- Lower jaw of a bar gripper, driven by an air cylinder.
- Datum: x forward, z up; the cylinder's axis stands at x = 214, y = 0. Heights are given at position 0; the jaw moves from −20 to +30 mm.
- It lies on a 57 mm square plate on the rod, top at z = −32, with M5 threads at x = 214 ± 19.1, y = ±19.1. A screw head, 13 mm across and 8 high, stands in the plate's middle.
- The cylinder is 58 mm square, with corners rounded to 10 mm like the plate's, its top at z = −63. Air fittings sit on its +y side, the upper one at z = −71.
- The round rod can turn; the jaw must not.
- The upper jaw is a vee, root at z = 50, with flanks of 1 in 2.
- Bars of 36 to 50 mm along y, not to be marked. Up to 707 N.
- Oil, coolant. 1,500 a year.

It has to grip softly and also keep itself from turning. Acetal does both, since it slides on the cylinder without grease. The profile is milled from 68 mm plate, then drilled from above and pocketed from below.

The vee's root lies at z = −20, with flanks of 1 in 2 to match the upper jaw. Four counterbores sink the screw heads below the flanks. They begin 13.6 mm from the middle, and a 50 mm bar touches at 11.2, so it rests on whole material.

A skirt runs down the cylinder's front with 0.3 mm of play. It reaches z = −104, so at the top of the travel it still overlaps the cylinder by 11 mm and stops the jaw turning. When the jaw drops, the pocket takes in the cylinder's top. It is open toward +y, where the air fittings are.

Plastic creeps under a tight screw. The holes are therefore 8.2 mm, for steel sleeves that carry the screws' force through the 10 mm floor. A 10 mm washer under each head reaches over the hole's edge and holds the jaw down.

The part in CadQuery (millimetres):

```python
"""Moving jaw."""

import cadquery as cq

PAD_CORNER = 10
JAW_LINE = 214
JAW_WIDTH = 72
VEE_SLOPE = 0.5
MOVING_VEE = -20
JAW_T, ROD_TOP, JAW_SKIRT = 68, -42, -58
CYLINDER_SQUARE = 58
ROD_PLATE_T, JAW_SLEEVE = 10, (5.3, 8, 10)
JAW_SEAT = ROD_TOP + ROD_PLATE_T
JAW_REAR, JAW_FRONT, GUIDE_FACE = JAW_LINE - JAW_WIDTH / 2, JAW_LINE + JAW_WIDTH / 2, JAW_LINE + CYLINDER_SQUARE / 2 + 0.3
VEE_TIP = MOVING_VEE + VEE_SLOPE * JAW_WIDTH / 2

# corners (x, z, radius)
JAW_OUTLINE = [
    (JAW_REAR, VEE_TIP, 1),
    (JAW_LINE, MOVING_VEE, 8),
    (JAW_FRONT, VEE_TIP, 1),
    (JAW_FRONT + 12, -104, 2),
    (GUIDE_FACE, -104, 2),
    (GUIDE_FACE, JAW_SKIRT, 7.5),
    (JAW_REAR, JAW_SKIRT, 2),
]

piece = (
    cq.Workplane("XZ")
    .polyline([(x, z) for x, z, _ in JAW_OUTLINE])
    .close()
    .extrude(JAW_T / 2, both=True)
)
for x, z, r in JAW_OUTLINE:
    piece = piece.edges(cq.selectors.NearestToPointSelector((x, 0, z))).fillet(r)

# counterbores and sleeves
piece = (
    piece.copyWorkplane(cq.Workplane("XY", origin=(JAW_LINE, 0, JAW_SEAT + JAW_SLEEVE[2] + 20)))
    .polarArray(54 / 2, 45, 360, 4)
    .cboreHole(JAW_SLEEVE[1] + 0.2, 11, 20, depth=20 + JAW_SLEEVE[2] + 1)
)

# room for the cylinder; the cylinder's room is open toward the air fittings
cylinder_room = (
    cq.Workplane("XY", origin=(JAW_LINE, 10, JAW_SEAT))
    .rect(CYLINDER_SQUARE + 0.6, CYLINDER_SQUARE + 20.6)
    .extrude(JAW_SKIRT - 9 - JAW_SEAT)
    .edges("|Z")
    .fillet(PAD_CORNER)
)

# room for the rod screw
screw_room = cq.Workplane("XY", origin=(JAW_LINE, 0, JAW_SEAT - 0.5)).circle(15 / 2).extrude(8.5 + 0.5)

result = piece.cut(cylinder_room).cut(screw_room)
```
